Nitrogen enters our dry cabinet through its right side wall, and we need the piece that carries it through. A filter regulator hangs outside on a nipple; a hose fitting screws on inside.

Datum: the wall's outer face and its hole's axis. The wall is 1.21 mm stainless 304 sheet with a 20.3 mm hole. The nipple and the fitting both have G1/4 male threads 8 mm long and seal by O-rings under their hexagons, 19 mm across flats outside and 17 mm inside. Nearby frame tubes reach 25.4 mm in from that face, and the inner fitting's spanner comes from the rear, past one.

The regulator weighs 220 g, centred 26 mm beyond the nipple's seat. Normal pressure is 2 bar, or 6 bar if the regulator fails. The joint with the wall must hold while either fitting is tightened. The outside is wiped with dilute alcohol. Sixty a year.

A round piece with a thread along its axis is a turning job. It is made of 304, like the wall, so it can be welded in and needs no nut to hold it while the fittings are tightened.

The 20 mm body enters the 20.3 mm hole, and a rim 25 mm across and 3 mm thick stops on the outer face. The rim's edge is 5.9 mm outside the thread, which keeps a weld there away from it. Its face also gives the nipple's 19 mm hexagon a full seat.

G1/4 runs right through. The piece is 28 mm long and ends 25 mm inside the wall's outer face. All but 0.4 mm of the fitting's hexagon then stands past the frame tubes, clear for the spanner. The two male threads take 16 mm and can't meet.

At 6 bar the 3.4 mm wall outside the thread sees 0.6 × 6.6 / 3.4 = 1.2 MPa.

The part in FreeCAD (millimetres):

```python
"""Inlet coupling. G1/4 right through."""

import FreeCAD as App
import Part
from FreeCAD import Vector

G4 = 13.16
COUPLING_D = 20
COUPLING_L = 28
COUPLING_RIM = (25, 3)


def turned(*profile):
    """A closed line of (radius, z) points, revolved about z."""
    points = [Vector(x, 0, z) for x, z in profile]
    face = Part.Face(Part.makePolygon(points + points[:1]))
    return face.revolve(Vector(0, 0, 0), Vector(0, 0, 1), 360)


r, (rim, top), thread = COUPLING_D / 2, COUPLING_RIM, G4 / 2
end = top - COUPLING_L

result = turned((thread, end), (r - 0.5, end), (r, end + 0.5), (r, 0), (rim / 2, 0), (rim / 2, top), (thread, top))
Part.show(result)
```
